Inductive switches on a moving carriage must detect the end of its travel. This part is the fixed target that they see.
- It mounts on a flat steel or aluminium face with two M5 screws from the front, in tapped holes 66 mm apart along the travel.
- The switches are 12 mm in diameter with a 4 mm range. Their faces pass 24 mm above the mounting face.
- At one end, two switches use the same target. Across the travel, their centres lie 12 mm to one side of its middle and 10 mm to the other.
- After it trips, a limit switch must stay covered for another 27 mm of travel.
- The trip point is set on assembly, by 3 mm each way.
- Wood dust and some grease. 600 a year.

The switch faces run 24 mm above the mounting face, so the target needs a raised top. A strip of 2 mm sheet bent to a hat puts it at 22 mm, which leaves a 2 mm gap, half the switch's range.

The material is DC01, because inductive switches see steel at their full range and aluminium only closer up. Zinc keeps rust off.

Across the travel, the two switch faces reach 18 and 16 mm from the middle; a width of 40 covers both. Along it, the top measures 42 mm over its walls, so a limit switch stays covered for the 27 mm with 15 to spare.

Each foot reaches 24 mm out from its wall and has a slot for an M5 screw, 5.5 mm wide, that lets the flag shift 3 mm either way. The slots run along the travel, and are cut by the laser before the four bends are made.

CAD program (build123d, mm):

```python
"""Flag. What a limit switch sees at the end of travel."""

from build123d import *

FLAG, FLAG_T, FLAG_FOOT, FLAG_SCREWS, FLAG_PLAY = (40, 40, 22), 2, 25, 66, 3  # length, width, height; slotted feet set the trip point
SIDES = (-1, 1)
CLEARANCE = {3: 3.4, 4: 4.5, 5: 5.5, 6: 6.6, 8: 9, 10: 11, 12: 13.5}
FLAG_SLOTS = [(side * FLAG_SCREWS / 2, 0, FLAG_T) for side in SIDES]
CUT = Mode.SUBTRACT


def folded(line, t, radius, plane, width):
    """A strip bent along this centre line, and as wide to both sides of the plane."""
    with BuildSketch(plane) as section:
        with BuildLine():
            FilletPolyline(*line, radius=radius + t / 2)
        trace(line_width=t)
    extrude(section.sketch, amount=width / 2, both=True)


def screw_slots(points, m, play, t):
    """Slots along x through a plate on z = 0, which let a screw shift by play each way."""
    with BuildSketch() as slots, Locations(*[point[:2] for point in points]):
        SlotCenterToCenter(2 * play, CLEARANCE[m])
    extrude(slots.sketch, amount=t, mode=CUT)


length, w, h = FLAG
half = [(length / 2, h - FLAG_T / 2), (length / 2, FLAG_T / 2), (length / 2 + FLAG_FOOT, FLAG_T / 2)]
with BuildPart() as flag:
    folded([(-x, z) for x, z in reversed(half)] + half, FLAG_T, FLAG_T, Plane.XZ, w)
    screw_slots(FLAG_SLOTS, 5, FLAG_PLAY, FLAG_T)

result = flag.part
```
